Please design the front board of the drawer that catches the grounds in a counter coffee grinder. It closes an opening in a black iron base, 142 mm wide and 53 mm high, and the drawer slides on the opening's lower edge.

Take the board's lower edge as datum. Two wooden sides, 6 mm thick, stand behind it and are glued on. A 3 mm plywood bottom has its underside 4 mm up and needs support along its front edge. A metal knob with a foot 23 mm across sits in the middle, 25 mm up, held by an M5 bolt.

Users pull the drawer right out by the knob, and may lift it with 20 N. The inside touches ground coffee; damp changes between seasons. We build 1,500 a year.

Beech is hard enough for the knob's pull, glues well and suits dry coffee. The board is sawn to 138 × 51 × 10 mm, which leaves 2 mm at each side and 2 mm above for swelling and easy sliding.

Each end has a rebate on the inside, 6 mm wide and 5 mm deep. It takes the side's full thickness and gives the glue two faces, while 5 mm of wood hides the joint from the front.

A groove 3.175 mm wide and 3 mm deep, 4 mm up, holds the plywood. It is shallower than the rebates, so it can run straight through in one saw pass and still not show at the ends.

A 5.5 mm hole at 25 mm takes the knob's bolt from inside. The face is painted black to match the base.

CAD program (CadQuery, mm):

```python
"""Drawer front."""

import cadquery as cq

BOLT_HOLE = 5.5
ROOM_W, OPENING_H = 142, 57
LEDGE_H = 4
DRAWER_W = ROOM_W - 4
DRAWER_H = OPENING_H - LEDGE_H - 2
END_T = 10
SIDE_T = 6
REBATE = 5
GROOVE_Z, GROOVE_W, GROOVE_DEPTH = 4, 3.175, 3
KNOB_Z = 25


def board(length, thickness):
    """A drawer board lying on its outer face, with the groove for the bottom."""
    groove = cq.Workplane("XY", origin=(0, GROOVE_Z, thickness)).box(
        length, GROOVE_W, 2 * GROOVE_DEPTH, centered=(True, False, True)
    )
    return (
        cq.Workplane("XY")
        .box(length, DRAWER_H, thickness, centered=(True, False, False))
        .cut(groove)
    )


def make_drawer_back():
    rebates = (
        cq.Workplane("XY", origin=(0, 0, END_T))
        .pushPoints([(DRAWER_W / 2, 0), (-DRAWER_W / 2, 0)])
        .box(2 * SIDE_T, 2 * DRAWER_H, 2 * REBATE)
    )
    return board(DRAWER_W, END_T).cut(rebates)


bolt_hole = cq.Workplane("XY").center(0, KNOB_Z).circle(BOLT_HOLE / 2).extrude(END_T)

result = make_drawer_back().cut(bolt_hole)
```
